Design the left side cover for a vertical axis that hangs on a bridge, 300 a year. From the housing's lower rear edge (x rearward, z up), it lies on the flat sides of a foot, a back plate and a top plate, which offer M3 at (−27, 4.5), (−5, 13), (−5, 120) and (−13, 227), and closes the open side of a hood that spans x −59 to 80 and reaches from z 263.2 down to z 220.2 in front and to z 138.2 behind x 0. Saddle arms run up and down between x −41.5 and −34.5, z 52 to 212; behind x 0 the bridge and its cable chain pass below z 135. A home sensor is fixed outside by M3 in the top plate at (−37.5, 225) and (−30.5, 225), its lead enters at (−5, 255), and an air tube leaves at (64.5, 201.5), both through grommets for 8 mm holes.

Every fixing lies in one plane, so the cover needs no fold. It is a flat 1.2 mm DC01 blank, laser-cut and powder-coated.

The outline steps round what moves. Its front edge stands at x −33, 1.5 mm behind the saddle's arms. At z 220.2, above their travel, it steps forward to x −59 to close the hood. Behind the housing its lower edge is at z 138.2, which leaves 3.2 mm over the cable chain when the carriage crosses the bridge.

Four 3.6 mm holes take the cover's own screws. Two more let the sensor's screws pass into the top plate, so the solid plate holds the sensor and not the sheet. Two 8 mm holes take the grommets, which keep lead and tube off the cut edge.

The part in CadQuery (millimetres):

```python
"""Z left cover, drawn flat from the housing's lower rear edge: x rearward, y up (the brief's z), z inward from the outer face."""

import cadquery as cq

LIGHT = 1.2
THIN = 1


def grid(xs, ys):
    return [(x, y) for x in xs for y in ys]


def about(width, middle=0):
    return middle - width / 2, middle + width / 2


SENSOR_HOLES = grid([7], about(7))
LEAD_HOLE = 8
Z_TOP = (218, 234)
Z_CHEEK_X = (-60, -34.5)
HOOD_X, HOOD_POST_H, HOOD_BROW, HOOD_H = (-59, 80), 28, 43, 125
HOOD_TOP = Z_TOP[1] + HOOD_POST_H + LIGHT
TUBE_HOLE = (64.5, 201.5)
Z_SLOT = -33
Z_SIDE_SCREWS = [(-27, 4.5), (-5, 13), (-5, 120), (-13, 227)]

Z_SENSOR, Z_SENSOR_LEAD = (Z_CHEEK_X[1] + THIN / 2, Z_TOP[0]), (-5, 255)
Z_SENSOR_SCREWS = [(Z_SENSOR[0] + v, Z_SENSOR[1] + u) for u, v in SENSOR_HOLES]


def z_side_outline():
    brow, floor = HOOD_TOP - HOOD_BROW, HOOD_TOP - HOOD_H
    return [
        (Z_SLOT, 0),
        (0, 0),
        (0, floor),
        (HOOD_X[1], floor),
        (HOOD_X[1], HOOD_TOP),
        (HOOD_X[0], HOOD_TOP),
        (HOOD_X[0], brow),
        (Z_SLOT, brow),
    ]


result = (
    cq.Workplane("XY")
    .polyline(z_side_outline())
    .close()
    .extrude(LIGHT)
    .edges("|Z and (>X or (<X and >Y))")
    .fillet(2)
    .faces(">Z")
    .workplane(origin=(0, 0, 0))
    .pushPoints(Z_SIDE_SCREWS + Z_SENSOR_SCREWS)
    .hole(3.6)
    .faces(">Z")
    .workplane(origin=(0, 0, 0))
    .pushPoints([Z_SENSOR_LEAD, TUBE_HOLE])
    .hole(LEAD_HOLE)
)
```
